Each thumb axis of a prosthetic hand must stay where it is when the motor is off. This part drives a bronze wheel of 32 right-hand teeth, module 0.6, pressure angle 20°, which turns once for 32 turns. The shafts cross at right angles, 13.6 mm apart.

It slides onto a 2.97 mm motor shaft with a flat 1.18 mm from the axis. It runs between two bronze bush flanges, 9.1 mm apart, that take its thrust. The shaft's flat starts level with the face of the flange beside the motor. The housing leaves 5.2 mm round the axis.

The teeth push with up to 156 N along the shaft, at 0.13 N m and up to 240 rpm. Greased, behind a rubber sleeve, with some damp. A hand holds two: 600 a year.

A ratio of 32 with 32 teeth means a single start, which is also what holds best. The centre distance leaves a pitch diameter of 8 mm, so the lead of 1.885 mm rises at 4.3°. With flanks of 20° it locks once friction exceeds 0.071; the drag of the end face on its flange adds to that.

Steel on bronze wears the wheel and not the thread. I turn it from 420 stainless and harden it to 48 HRC with a gas quench, which keeps its sizes.

It is 9.2 mm across and 9 mm long, with 0.1 mm of end play. The ends are chamfered to 6.2 mm, below the 6.5 mm root, so the thread runs out without a feather edge. The broached D bore leaves 1.75 mm of wall at the root and lets the part float along the shaft, so that the flanges take the thrust and not the motor. A grip pushes the worm toward the motor, where a plain D bore would meet the flange and the end of the shaft's flat at the same point, with no gap to keep the 156 N off the shaft. So both ends of the bore are opened to 3.2 mm round, 0.5 mm deep, and the part goes on either way round. With the worm against its flange, the D stops 0.5 mm short of the flat's end. That leaves 8 mm of flat to drive it, and 1.5 mm of wall at the end faces.

The model, in CadQuery:

```python
"""Worm."""

import math
import cadquery as cq

PIVOT_D = 3
SHAFT_FLAT = 1.2  # of the D bore, from its axis
RELIEF_D, RELIEF_DEPTH = 3.2, 0.5  # of the bore's round ends, which keep the D off the end of the shaft's flat
WORM_MODULE = 0.6
WORM_PITCH_D = 8
WORM_L = 9
WORM_CHAMFER = 1.5
WORM_LEAD = math.pi * WORM_MODULE


def turned(profile):
    """A body of revolution about Z from (diameter, z) corners."""
    return (
        cq.Workplane("XZ")
        .polyline([(d / 2, z) for d, z in profile])
        .close()
        .revolve(360, (0, 0, 0), (0, 1, 0))
    )


def d_section(d, flat):
    side = math.sqrt(d * d / 4 - flat * flat)
    return cq.Workplane("XY").moveTo(flat, side).threePointArc((-d / 2, 0), (flat, -side)).close()


def worm_groove():
    """Radius and half width of the worm's groove, at its root and outside its crest."""
    root, beyond = WORM_PITCH_D / 2 - 1.25 * WORM_MODULE, WORM_PITCH_D / 2 + WORM_MODULE + 0.1
    return [(r, WORM_LEAD / 4 + (r - WORM_PITCH_D / 2) * math.tan(math.radians(20))) for r in (root, beyond)]


def worm_blank():
    """Chamfered to the root, so that the thread runs out without a feather edge."""
    crest, end = WORM_PITCH_D + 2 * WORM_MODULE, WORM_L / 2
    half = [(0, end), (crest - 2 * WORM_CHAMFER, end), (crest, end - WORM_CHAMFER)]
    return turned([*half, *((d, -z) for d, z in half[::-1])])


(root, narrow), (beyond, wide) = worm_groove()
helix = cq.Wire.makeHelix(WORM_LEAD, WORM_LEAD, WORM_PITCH_D / 2)
turn = (
    cq.Workplane("XZ")
    .polyline([(root, -narrow), (beyond, -wide), (beyond, wide), (root, narrow)])
    .close()
    .sweep(helix, isFrenet=True)
)

worm = worm_blank().rotate((0, 0, 0), (0, 0, 1), 50)
for k in range(-3, 3):
    worm = worm.cut(turn.translate((0, 0, k * WORM_LEAD)))

bore = d_section(PIVOT_D, SHAFT_FLAT).extrude(WORM_L, both=True)
reliefs = (
    cq.Workplane("XY")
    .pushPoints([(0, 0, WORM_L / 2), (0, 0, -WORM_L / 2)])
    .cylinder(2 * RELIEF_DEPTH, RELIEF_D / 2)
)

result = worm.cut(bore).cut(reliefs)
```
